Air leaves a robot vacuum's dust bin for the fan duct through a port 44 mm wide and 12 mm high, with 3 mm corner radii, and this seal closes the joint round it. It stays on the duct, whose face is about 66 x 24 mm. The bin's flat face stands parallel to it, 2.2 mm away, and both lean by 3°, so the bin closes in on the seal as it is lowered. Suction is 1,500 Pa. The seal may push the bin with no more than 10 N, or the bin won't seat by its own weight and the lid's. Quantity: 50,000 a year, in fine dust.

At 1,500 Pa hardly any pressure is needed to seal, but the push on the bin is limited, so the choice is soft polyurethane foam. It is cut from adhesive-backed strip on a steel-rule die, which is the cheapest way to make a flat frame.

At 3 mm thick, the foam is squeezed by 27% in the 2.2 mm gap, and can follow some warp in both faces. It then presses with about 20 kPa.

The frame is 3 mm wide all round, so it measures 50 x 18 mm outside. Its area of 50 x 18 - 44 x 12 = 372 mm² gives 7.4 N. A frame 4.5 mm wide would give nearly 12 N, over the limit. The hole has the port's own size and corners, so no foam hangs in the air stream.

The model, in OpenSCAD:

```openscad
// Outlet seal.

$fn = 96;

SEAL_T = 3;
PORT_WEB = 3;
OUTLET = [44, 12];  // width, height
eps = 0.01;

module outline(size, r, grow = 0) {
    offset(r = r)
        square([for (s = size) s + 2 * (grow - r)], center = true);
}

difference() {
    linear_extrude(SEAL_T)
        outline(OUTLET, 4, PORT_WEB);
    translate([0, 0, -eps])
        linear_extrude(SEAL_T + 2 * eps)
            outline(OUTLET, 3);
}
```
